Design the front half of a toy robot's lower body; 100,000 a year, for indoor floors and knocks. Datum: floor z = 0, centre x = 0, joint with the rear half y = 0, front negative.

- On the joint it holds half of two 8 mm bearing noses along x at z 31, and half of two 3.2 mm trunnions at z 69, x ±24.6 to ±26.2. Each trunnion presses down with up to 55 N.
- A 48 mm drum, 0.8 to 11.6 mm above the trunnions on an axis leaning 15° forward, must be steadied.
- The torso turns above the drum on the same axis, its underside 12.4 mm above the trunnions, and must clear the shell.
- 2.3 mm screws come from the rear half at (x ±28.5, z 70.6), and one at (26, 56), meeting at y -13.
- Two rollers, 7.8 x 2.4 mm on 1.5 x 8 mm pins: x ±24.5, y -36.5, z 3.9.
- Gear-case screws, 2.3 mm, enter from both sides at y -13.5, z 7.5.
- A coloured panel, 60 mm wide, z 9.5 to 51.8, shows from behind.
- Wheels start at x ±35.

Bearings and trunnions lie on the joint plane, so the shell is an open half: they are laid in and the rear half closes over them. I injection mould it in ABS, drawn forward, with 1.6 mm walls and 0.8° draft.

The trunnions need more than a wall. Solid lugs rise at both sides above z 66 and hold them; 55 N on 3.2 x 1.6 mm is 11 MPa. The same lugs take the two upper screws. The third gets a 4.6 mm boss that reaches back to y -13. A leaning bore leaves the drum about 0.1 mm all round.

Four windows show the panel. The toes are hollowed from behind, so that they do not become thick lumps, and are slotted for the rollers with about 0.3 mm at each side. Pin holes and side-screw holes run across the draw, so the mould has a slide on each side.

CAD program (CadQuery, mm):

```python
"""Base front."""

import math
import cadquery as cq

WALL, DRAFT, TAPER = 1.6, 0.8, 0.7  # TAPER: the draft of bosses and core pins
PILOT = 1.8
CLEAR = 2.5
BOSS = 4.6
BASE_HALF, BASE_TOP, BASE_FLOOR, BASE_BACK = 32.3, 66.3, 1.5, 34.4
BROW_Y, BELLY = -27.7, ((-32.7, 52), (-31.7, 35), (-27.3, 1.9))
LIP_HALF, LIP_Z = 33.4, 63.2
COLLAR_R, WING_R, WING_X, COLLAR_TOP = 28.3, 29.5, 11, 74.3
CONE_R, CONE_TOP = (27.8, 25.3), 82
LUG_X, LUG_Y, LUG_TOP = (24.6, 32.3), (-11.5, 12), 74.8
UPPER_FIELD = ((8.8, 51.2), (29.4, 51.2), (29.4, 18.1), (26.3, 18.1), (11.4, 29.2), (11.4, 31), (5.8, 35.2))
LOWER_FIELD = ((4.7, 29.8), (6.6, 28.7), (6.3, 24.7), (16.7, 16.8), (20.3, 16.8), (21.6, 15.6), (17.8, 15.2), (16.2, 10.7), (1.6, 10.7))
PANEL_Z = (9.5, 51.8)
SPINE = ((3.6, -27, 65.7), (2.6, -28.9, 65.4), (8.5, -31.5, 53), (6.4, -33.9, 52.5), (5.2, -30.8, 35), (3.6, -32.8, 35), (1.2, -27.8, 10.5), (0.5, -29.4, 11.5))
KEEL = ((6, -33, 46.3), (5, -34.2, 45.5), (2.9, -32.2, 30), (2, -33.2, 30.5), (0.6, -29.6, 15))
VENT = ((1.6, -30.3, 61.2), (1.1, -31.9, 60.6), (4.2, -33, 52.3), (3.6, -34.8, 52.5), (2.6, -33.2, 49.3), (2.1, -34.8, 49.9))
VENT_SLOTS = ((3.6, 51.1), (5, 52.9), (3.8, 54.9), (2.6, 56.9), (1.4, 58.8))
KEEL_CHANNEL, SPINE_NOTCH = ((5.6, 46.6), (1.6, 42.6), (1.2, 29.5)), ((3.2, 62), (4.6, 62), (5.4, 57.8), (4.2, 58.8))
BAND_LINE, LINE_W, LINE_DEPTH = ((8.4, 31.6), (8.4, 27.2), (22.4, 17.2)), 0.6, 0.35
HASH_X, HASH_Z = (9.5, 12.5), 57.4
FRONT_TOE = ((17, -22, 1.9), (31.8, -22, 1.9), (31.6, -27, 9), (28.7, -27, 14.8), (18.8, -27, 14.6), (17, -27, 9), (20.8, -38.6, 2.15), (28.3, -38.6, 2.15), (28.3, -38.6, 5.8), (27, -37.4, 8), (22, -37.4, 8), (20.8, -38.6, 5.8))
TOE_RIDGE = ((21.8, -28, 12), (27.4, -28, 12), (22.4, -28, 15.2), (26.8, -28, 15.2), (22.6, -32.2, 10.5), (26.6, -32.2, 10.5), (23.2, -32, 12.4), (26, -32, 12.4))
TOE_POCKET = ((19.2, -23, 3.7), (29.8, -23, 3.7), (29.8, -23, 9), (27.5, -23, 12.8), (20.2, -23, 12.8), (19.8, -31, 3.9), (29.2, -31, 3.9), (27.4, -31, 10), (21.4, -31, 10))
ROLLER_X, ROLLER_Y, ROLLER_Z, ROLLER_D, ROLLER_W, ROLLER_PIN = 24.5, -36.5, 3.9, 7.8, 2.4, 1.5
COLLAR_SCREW = (28.5, 70.6)
BAY_SCREW, BAY_JOINT = (26, 56), -13
AXLE_Z = 31
SIDE_SCREW = (-13.5, -23.5)
BEARING_D = 8
WAIST_LEAN, TRUNNION_Z, TRUNNION_DROP, TRUNNION_D, TRUNNION_X = 15, 69, 12.4, 3.2, 26.2
DRUM_R, DRUM_TOP, DRUM_RIM = 24, -0.8, -11.6


def tan(angle):
    return math.tan(math.radians(angle))


SLOPE = tan(DRAFT)
SIDES = (1, -1)  # the robot's left and right
SIDE_WALL = BASE_HALF + SLOPE * SIDE_SCREW[0]


def facets(corners, side=0):
    """A convex block through its corners: on one side (1 or -1), or across the middle (0)."""
    points = [cq.Vector(s * x, y, z) for x, y, z in corners for s in ((side,) if side else SIDES)]
    # The outer planes, each with the corners that lie in it
    planes = {}
    for i, a in enumerate(points):
        for j, b in enumerate(points[:i]):
            for c in points[:j]:
                normal = (b - a).cross(c - a)
                if normal.Length < 1e-6:
                    continue
                normal = normal.normalized()
                heights = [(p - a).dot(normal) for p in points]
                if min(heights) > -1e-6 or max(heights) < 1e-6:
                    planes[tuple(k for k, h in enumerate(heights) if abs(h) < 1e-6)] = normal
    faces = []
    for flat, normal in planes.items():
        ring = [points[k] for k in flat]
        centre = sum(ring, cq.Vector(0, 0, 0)) * (1 / len(ring))
        u = (ring[0] - centre).normalized()
        v = normal.cross(u)
        ring.sort(key=lambda p: math.atan2((p - centre).dot(v), (p - centre).dot(u)))
        faces.append(cq.Face.makeFromWires(cq.Wire.makePolygon(ring, close=True)))
    return cq.Workplane(obj=cq.Solid.makeSolid(cq.Shell.makeShell(faces)))


def gable(x0, x1, y0, y1, z0, z1, ridge=0):
    """A block that has its full size at y = ridge, and draft from there toward both ends."""
    rows = [(y, abs(y - ridge) * SLOPE) for y in {y0, y1, min(max(ridge, y0), y1)}]
    return facets([(x, y, z) for y, less in rows for x in (x0 + less, x1 - less) for z in (z0 + less, z1 - less)], 1)


def rod(d, start, end, draft=0.0):
    """A round from start, where it has the diameter d, to end; with draft it narrows on the way."""
    start = cq.Vector(*start)
    way = cq.Vector(*end) - start
    if draft:
        solid = cq.Solid.makeCone(d / 2, d / 2 - way.Length * tan(draft), way.Length, start, way)
    else:
        solid = cq.Solid.makeCylinder(d / 2, way.Length, start, way)
    return cq.Workplane(obj=solid)


def peg_z(d, at, z0, z1, draft=0.0):
    return rod(d, (*at, z0), (*at, z1), draft)


def peg_y(d, at, y0, y1, draft=0.0):
    return rod(d, (at[0], y0, at[1]), (at[0], y1, at[1]), draft)


def peg_x(d, at, x0, x1):
    return rod(d, (x0, *at), (x1, *at))


def pilot(peg, at, mouth, end):
    """The cored hole in which a tapping screw cuts its thread."""
    return peg(PILOT + 0.1, at, mouth, end, TAPER)


def both_sides(outline):
    return [*outline, *((-x, z) for x, z in reversed(outline))]


def prism(outline, y=-24, depth=12):
    """An outline of (x, z), extruded from y toward the front."""
    return cq.Workplane("XZ", origin=(0, y, 0)).polyline(outline).close().extrude(depth)


def half():
    """All that lies in front of the seam."""
    return cq.Workplane("XY").box(300, 150, 300).translate((0, -75, 0))


def base_box(wall=0.0):
    """The body of the base, or what a wall leaves of it."""
    profile = (
        cq.Workplane("YZ")
        .moveTo(*BELLY[2])
        .lineTo(0, BASE_FLOOR)
        .lineTo(BASE_BACK, BASE_FLOOR + BASE_BACK * SLOPE)
        .lineTo(BASE_BACK, BASE_TOP - BASE_BACK * SLOPE)
        .lineTo(0, BASE_TOP)
        .lineTo(BROW_Y, BASE_TOP + BROW_Y * SLOPE)
        .lineTo(*BELLY[0])
        .threePointArc(BELLY[1], BELLY[2])
        .close()
    )
    if wall:
        profile = profile.offset2D(-wall, "intersection")
    return profile.extrude(BASE_HALF + 1, both=True).intersect(gable(wall - BASE_HALF, BASE_HALF - wall, -40, 40, -5, 75))


def at_waist(tool):
    """Moves a tool from the drum's own frame to the leaning waist."""
    return tool.translate((0, 0, TRUNNION_DROP)).rotate((0, 0, 0), (1, 0, 0), WAIST_LEAN).translate((0, 0, TRUNNION_Z))


def waist_bore():
    """The leaning bore that steadies the drum."""
    low, high = DRUM_RIM - 4, 5
    radius = [DRUM_R + 0.1 - (z - DRUM_RIM) * SLOPE for z in (low, high)]
    mouth = at_waist(facets([(r + y * SLOPE, y, z) for r, z in zip(radius, (low, high)) for y in (0, 6)])).intersect(half())
    return at_waist(peg_z(2 * radius[0], (0, 0), low, high, DRAFT)).union(mouth)


def torso_room():
    """The room above the bore in which the torso turns."""
    return at_waist(peg_z(90, (0, 0), DRUM_TOP - 0.4, 20))


def base_skin():
    collar = (
        peg_z(2 * WING_R, (0, 0), LIP_Z + 1, COLLAR_TOP + 1)
        .cut(cq.Workplane("XY").box(2 * WING_X, 80, 90, centered=(True, True, False)))
        .union(peg_z(2 * COLLAR_R, (0, 0), LIP_Z + 1, COLLAR_TOP + 1))
        .intersect(gable(-40, 40, BROW_Y, 40, 50, COLLAR_TOP))
    )
    cone = (
        cq.Workplane("XZ")
        .polyline([(0, COLLAR_TOP - 1), (CONE_R[0] + 0.1, COLLAR_TOP - 1), (CONE_R[1], CONE_TOP + 0.4), (0, CONE_TOP + 0.4)])
        .close()
        .revolve(360, (0, 0, 0), (0, 1, 0))
        .intersect(gable(-40, 40, BROW_Y + 0.1, 40, 50, CONE_TOP + 0.3))
    )
    return (
        base_box()
        .edges()
        .filter(lambda e: e.BoundingBox().ymax < BELLY[2][0] + 0.5 and e.BoundingBox().zlen > 10)
        .chamfer(1)
        .union(gable(-LIP_HALF, LIP_HALF, BROW_Y + 0.3, BASE_BACK, LIP_Z, BASE_TOP))
        .union(collar)
        .union(cone)
        .union(gable(LUG_X[0] - 3, LUG_X[1], *LUG_Y, LIP_Z + 1, LUG_TOP).mirror("YZ", union=True))
        .union(facets(FRONT_TOE, 1).mirror("YZ", union=True))
        .union(facets(TOE_RIDGE, 1).mirror("YZ", union=True))
        .cut(torso_room())
    )


def base_room():
    collar_room = peg_z(2 * (COLLAR_R - WALL - 0.4), (0, 0), 60, 80).intersect(
        gable(-LUG_X[0], LUG_X[0], -40, 40, BASE_TOP - WALL - 0.8, COLLAR_TOP - WALL)
    )
    return (
        base_box(WALL)
        .union(collar_room)
        .union(gable(WALL + 0.3 - BASE_HALF, BASE_HALF - WALL - 0.3, LUG_Y[0] + WALL, LUG_Y[1] - WALL, 60, BASE_TOP - 0.3))
        .union(waist_bore())
        .union(facets(TOE_POCKET, 1).mirror("YZ", union=True))
        .union(peg_x(BEARING_D + 0.15, (0, AXLE_Z), -40, 40))
        .union(peg_x(TRUNNION_D + 0.1, (0, TRUNNION_Z), -TRUNNION_X - 0.1, TRUNNION_X + 0.1))
    )


def roller_slots():
    root = ROLLER_Y + ROLLER_D / 2 + 0.3
    front = root - 8
    slot = gable(ROLLER_X - ROLLER_W / 2 - 0.35, ROLLER_X + ROLLER_W / 2 + 0.35, front, root, -1, 14, ridge=front)
    return slot.mirror("YZ", union=True)


def side_holes():
    """Holes across the pull: a roller's pin, and the screw of the gear case."""
    pin = peg_x(ROLLER_PIN + 0.2, (ROLLER_Y, ROLLER_Z), ROLLER_X - 6, 60)
    screw = peg_x(CLEAR, (SIDE_SCREW[0], AXLE_Z + SIDE_SCREW[1]), SIDE_WALL - WALL - 0.1, 60)
    return pin.union(screw).mirror("YZ", union=True)


brow_groove = (
    cq.Workplane("YZ")
    .polyline([(-31.9, 54.9), (-31.1, 54.2), (-33, 53.2), (-34, 54.9)])
    .close()
    .extrude(40, both=True)
)
spine = facets(SPINE).cut(prism(SPINE_NOTCH).cut(base_box()).mirror("YZ", union=True))
keel = facets(KEEL).cut(prism(both_sides(KEEL_CHANNEL)).cut(facets(KEEL).translate((0, 0.8, 0))))
band = [*((x, z + LINE_W / 2) for x, z in BAND_LINE), *((x - LINE_W, z - LINE_W / 2) for x, z in BAND_LINE[::-1])]

shell = (
    base_skin()
    .intersect(half())
    .cut(brow_groove)
    .union(spine)
    .union(facets(VENT))
    .union(keel)
    .cut(prism(band).cut(base_box(LINE_DEPTH)).mirror("YZ", union=True))
    .cut(base_room())
)

# The four windows of the front, right through
for field in (UPPER_FIELD, LOWER_FIELD):
    shell = shell.cut(prism(field).mirror("YZ", union=True))

shell = shell.cut(roller_slots())
for width, z in VENT_SLOTS:
    back = -27 if z > PANEL_Z[1] else BELLY[0][0]
    shell = shell.cut(gable(-width / 2 - 0.05, width / 2 + 0.05, -36, back, z - 0.55, z + 0.55, ridge=-36))
for x in HASH_X:
    stroke = prism([(x + dx, HASH_Z + dz) for dx, dz in ((1, -2), (2, -2), (1, 2), (0, 2))], -29, 5)
    shell = shell.cut(stroke.cut(base_box(0.4)).mirror("YZ", union=True))

# Screw boss and pilots
shell = (
    shell.union(peg_y(BOSS, BAY_SCREW, BAY_JOINT, -33, -TAPER).intersect(base_box(WALL / 2)))
    .cut(pilot(peg_y, BAY_SCREW, BAY_JOINT, -28.5))
    .cut(pilot(peg_y, COLLAR_SCREW, 0, LUG_Y[0] + WALL).mirror("YZ", union=True))
    .cut(side_holes())
)

result = shell
```
